- Carries one driven wheel of a field robot and brings it the chain's torque. 24 a year.
- Datum: the tyre's mid-plane, x = 0; x runs outboard.
- Wheel hub: 45 mm bore from −2 to 22, 36 mm hexagon bore from −24 to −2; beyond 22 its bore opens to 63.
- Two 32008 taper roller bearings, bore 40, at 42–61 and 113–132, with a loose spacer between. The inboard one is pressed on; the other must slide for setting.
- A 50 mm shaft seal runs at 30–38. A 40 × 50 × 20 seal ring sits at 132–152.
- Sprocket with a 32 mm hexagon bore, 152–183.
- Self-locking KM6 shaft nuts (M30 × 1.5, 7 thick) bear at −24 and 183.
- Encoder ring, bore 12, at 203–225.
- Loads: 17 kN upward at x = 0, 1.4 kN sideways at 375 mm radius, 800 N m peak torque, with 10.5 kN of chain pull at x = 167.5.
- Mud and water outside the seals.

The wheel overhangs its bearings, so bending decides the size. At the middle of the first bearing the moment is 17 kN × 51.5 mm + 1.4 kN × 375 mm = 1,400 N m. On 40 mm that is 223 MPa, with 64 MPa of shear from torque. Alloy steel 42CrMo4 carries this with room to spare.

It is turned from bar. A 62 mm collar from 22 to 29 takes the hub's face, and beside it a 50 mm land runs under the seal. That land is hardened, then ground together with the hub and bearing seats. The first bearing seat is 0.015 over 40 mm and the rest 0.015 under, so the outer cone slides when the nut is set.

Torque passes through milled hexagons, 35.9 and 31.9 mm across flats, which need no keyways in a loaded shaft. Each M30 thread ends in a 27.6 mm relief. The outboard end steps down to 12 mm for the encoder.

CAD program (build123d, mm):

```python
"""Axle, built along z, which is the brief's x: 0 at the tyre's mid-plane, positive outboard."""

from build123d import *

LEG_IN = 120
LEG_T = 15
CASE_W = 60
OUTER_T = 6
CASE_OUT = LEG_IN + LEG_T + CASE_W
TAPER_BORE = 40
TAPER_W = 19
TAPER_X = (42, 132)
SEAL_BORE = 50
HOUSING_X = 30
HUB_X = (-24, 14, 28)
HUB_SEAT, HUB_SEAT_X, COLLAR_D, SEAL_RING_L = 45, (-2, 22), 62, 20
HUB_FLATS, SPROCKET_FLATS = 36, 32  # the hexagons that carry the wheel's torque
NUT_THREAD = 30
SPROCKET_END = 183


def rectangle(x0, x1, y0, y1):
    return [(x0, y0), (x1, y0), (x1, y1), (x0, y1)]


def outline_of(points, radius=0):
    """A polygon with rounded corners."""
    clockwise = sum(a[0] * b[1] - a[1] * b[0] for a, b in zip(points, [*points[1:], points[0]])) < 0
    with BuildSketch(mode=Mode.PRIVATE) as sketch:
        Polygon(*(points[::-1] if clockwise else points), align=None)
        if radius:
            fillet(sketch.vertices(), radius)
    return sketch.sketch


def stepped(steps, edge=0.0, inside=False):
    """Half the section (r, z) of diameters (d, from, to) in a row, with its sharp corners chamfered."""
    points, sign = [], -1 if inside else 1
    for k, (d, z0, z1) in enumerate(steps):
        for other, z, inward in ((k - 1, z0, 1), (k + 1, z1, -1)):
            proud = edge and (not 0 <= other < len(steps) or sign * (d - steps[other][0]) / 2 > edge)
            points += [(d / 2 - sign * edge, z), (d / 2, z + inward * edge)][::inward] if proud else [(d / 2, z)]
    return points


def turn(points, mode=Mode.ADD, radius=0):
    """Revolves a half section (r, z) about z, in the part being built."""
    revolve(Plane.XZ * outline_of(points, radius), Axis.Z, mode=mode)


def spindle(*steps, edge=0.0, mode=Mode.ADD):
    """Solid diameters (d, from, to) in a row along z, in the part being built."""
    turn([(0, steps[0][1]), *stepped(steps, edge, mode == Mode.SUBTRACT), (0, steps[-1][2])], mode)


PLATE_FIT = 0.1
CONE_PRESS = 0.015
CONE_SLIDE = 0.015
HUB_PRESS = 0.04
RELIEF_D, RELIEF_W = 27.6, 3
AXLE_THREADS = [(HUB_X[0] - 10, HUB_X[0] + 3), (SPROCKET_END - 3, SPROCKET_END + 10)]
SLIDE_END = TAPER_X[1] + SEAL_RING_L - 1
AXLE_OUTSIDE = [(NUT_THREAD, *AXLE_THREADS[0]), (HUB_FLATS + 5, AXLE_THREADS[0][1], HUB_SEAT_X[0] + 1), (HUB_SEAT + HUB_PRESS, HUB_SEAT_X[0] + 1, HUB_SEAT_X[1]),
                (COLLAR_D, HUB_SEAT_X[1], HOUSING_X - 1), (SEAL_BORE, HOUSING_X - 1, TAPER_X[0]), (TAPER_BORE + CONE_PRESS, TAPER_X[0], TAPER_X[0] + TAPER_W),
                (TAPER_BORE - CONE_SLIDE, TAPER_X[0] + TAPER_W, SLIDE_END), (SPROCKET_FLATS + 4.5, SLIDE_END, AXLE_THREADS[1][0]), (NUT_THREAD, *AXLE_THREADS[1]),
                (12, AXLE_THREADS[1][1], CASE_OUT + OUTER_T + 21)]
AXLE_RELIEFS = [AXLE_THREADS[0][1] - RELIEF_W, AXLE_THREADS[1][0]]
AXLE_HEXAGONS = [(flats - PLATE_FIT, *AXLE_OUTSIDE[k][1:]) for flats, k in ((HUB_FLATS, 1), (SPROCKET_FLATS, 7))]

with BuildPart() as part:
    spindle(*AXLE_OUTSIDE, edge=1)
    for z in AXLE_RELIEFS:
        turn(rectangle(RELIEF_D / 2, NUT_THREAD / 2, z, z + RELIEF_W), Mode.SUBTRACT)
    for flats, z0, z1 in AXLE_HEXAGONS:
        with BuildSketch(Plane.XY.offset(z0)):
            Circle(SEAL_BORE)
            RegularPolygon(flats / 2, 6, major_radius=False, mode=Mode.SUBTRACT)
        extrude(amount=z1 - z0, mode=Mode.SUBTRACT)

result = part.part
```
